Air enters the fan wheel of an outdoor air conditioner through this ring. The unit works in explosive gas, so a wheel that touches the ring must not strike sparks.

- Air: 2300 m³/h.
- Panel: 2 mm thick, with an opening of 233 mm. Four 3.2 mm rivet holes lie on a 251 mm circle round it. The ring sits on the panel's rear face, the datum.
- Nuts on that face, on a 289 mm circle, limit the ring to 280 mm across.
- Wheel: aluminium, 310 mm across, 2600 rpm. The lip of its inlet has a 215 mm bore and begins 21 mm behind the datum.
- Gap: at least 1/100 of the wheel's diameter, after 1.5 mm has gone in play, run-out and sag. A wider gap leaks more air.
- Rain, -5 to 45 °C.
- 400 a year.

The gap decides the throat. The wheel needs 3.1 mm after losing 1.5 mm, so I set 5 mm, which leaves 3.5 mm. Inside a 215 mm lip that makes the throat 205 mm outside and, with 1 mm of wall, 203 mm inside.

The throat reaches 25 mm behind the panel, 4 mm into the wheel's lip. The air is thus handed over inside the wheel, and only the narrow gap around it can leak.

At 0.64 m³/s the throat sees 0.64 / 0.0324 = 20 m/s. The air is led in over a rounding of 15 mm radius, which starts flush with the edge of the 233 mm opening. Outside it a flat flange, 18 mm wide, carries four 3.2 mm rivet holes along its middle. At 269 mm across it stays clear of the nuts.

Aluminium 5052 against an aluminium wheel strikes no spark, and it doesn't rust. The ring is spun, then opened and drilled: a round former is enough for 400 a year, where pressing would need a die set.

CAD program (FreeCAD, mm):

```python
"""Ambient inlet ring."""

import math
import FreeCAD as App
import Part
from FreeCAD import Vector

RIVET_HOLE = 3.2
AMBIENT = dict(eye=215, gap=5)
RING_T, RING_DEPTH, RING_BELL, RING_FLANGE = 1, 25, 14, 18


def circle_of(diameter, count, start=0):
    angles = [math.radians(start + 360 * k / count) for k in range(count)]
    return [Vector(diameter / 2 * math.cos(a), diameter / 2 * math.sin(a), 0) for a in angles]


def mouth_d(fan):
    return fan["eye"] - 2 * fan["gap"] + 2 * RING_BELL


def ring_rivets(fan):
    return circle_of(mouth_d(fan) + RING_FLANGE, 4, 45)


def bell(bore, outside, depth, bend, t):
    """A spun flange with its outer face on z = 0, which turns into a throat toward -z."""
    r = bore / 2
    # Both bends share one centre
    cx, cz = r + t + bend, -t - bend
    s = math.sqrt(0.5)

    p1 = Vector(r, 0, -depth)
    p2 = Vector(r + t, 0, -depth)
    p3 = Vector(r + t, 0, cz)
    p4 = Vector(cx, 0, -t)
    p5 = Vector(outside / 2, 0, -t)
    p6 = Vector(outside / 2, 0, 0)
    p7 = Vector(cx, 0, 0)
    p8 = Vector(r, 0, cz)
    inner_mid = Vector(cx - bend * s, 0, cz + bend * s)
    outer_mid = Vector(cx - (bend + t) * s, 0, cz + (bend + t) * s)

    section = Part.Wire([
        Part.LineSegment(p1, p2).toShape(),
        Part.LineSegment(p2, p3).toShape(),
        Part.Arc(p3, inner_mid, p4).toShape(),
        Part.LineSegment(p4, p5).toShape(),
        Part.LineSegment(p5, p6).toShape(),
        Part.LineSegment(p6, p7).toShape(),
        Part.Arc(p7, outer_mid, p8).toShape(),
        Part.LineSegment(p8, p1).toShape(),
    ])
    return Part.Face(section).revolve(Vector(0, 0, 0), Vector(0, 0, 1), 360)


def ring_bell(fan):
    return fan["eye"] - 2 * (fan["gap"] + RING_T), mouth_d(fan) + 2 * RING_FLANGE, RING_DEPTH, RING_BELL, RING_T


fan = AMBIENT

inlet = bell(*ring_bell(fan))
for p in ring_rivets(fan):
    inlet = inlet.cut(Part.makeCylinder(RIVET_HOLE / 2, 10, p - Vector(0, 0, 5)))

result = inlet
Part.show(result)
```
